Under each calf tube of a knee exerciser, a support arm is hinged to a lug. The lug is permanently joined to the tube.

Datum: the tube's axis.
- Tube: 20 mm stainless steel, polished with the lug on it.
- Pivot axis: 24 mm below the datum, square to the tube.
- The pivot is a 6 mm pin in a polymer bush of 8 mm outside diameter and 5 mm length, pressed into the lug.
- The arm ends in a fork with a slot 5.4 mm wide, whose floor is 15 mm from the pivot axis. The fork swings through more than 110 degrees.
- Worst load: 540 N, nearly parallel to the tube, with the leg straight.
- Slow motion, daily wiping, 4,000 a year.

The lug is welded to a stainless tube, so it is 304 as well, laser cut from 5 mm sheet. That thickness matches the bush and leaves 0.4 mm in the fork's slot.

Its end is an 8 mm radius about the pivot. This leaves 4 mm of metal round the 8 mm eye, and 7 mm to the slot's floor at every angle of the fork. The model shows the eye at its finished size. The laser cuts it to 7.7 mm, and it is reamed to 8 mm after welding, so heat cannot spoil the bush's fit.

From the eye the lug runs 14 mm up to the tube's underside at its full 16 mm width. The load acts along the tube and bends the lug at its root: 540 × 14 / (5 × 16² / 6) = 35 MPa. That is low for 304 and leaves room for an imperfect weld.

The model, in FreeCAD:

```python
"""Calf lug. The origin is on the pivot's axis, in one face of the lug; +y points up to the tube, whose axis is at y = 24."""

import FreeCAD as App
import Part
from FreeCAD import Vector

OUTER_D = 20
CALF_LUG, LUG_T, LUG_R = (112, 24), 5, 8  # ahead of and below the knee

top = CALF_LUG[1] - OUTER_D / 2
arc = Part.Arc(Vector(-LUG_R, 0, 0), Vector(0, -LUG_R, 0), Vector(LUG_R, 0, 0)).toShape()
sides = Part.makePolygon([
    Vector(LUG_R, 0, 0),
    Vector(LUG_R, top, 0),
    Vector(-LUG_R, top, 0),
    Vector(-LUG_R, 0, 0),
])
outline = Part.Wire([arc] + sides.Edges)

piece = Part.Face(outline).extrude(Vector(0, 0, LUG_T))
piece = piece.cut(Part.makeCylinder(4, LUG_T + 2, Vector(0, 0, -1)))

result = piece
Part.show(result)
```
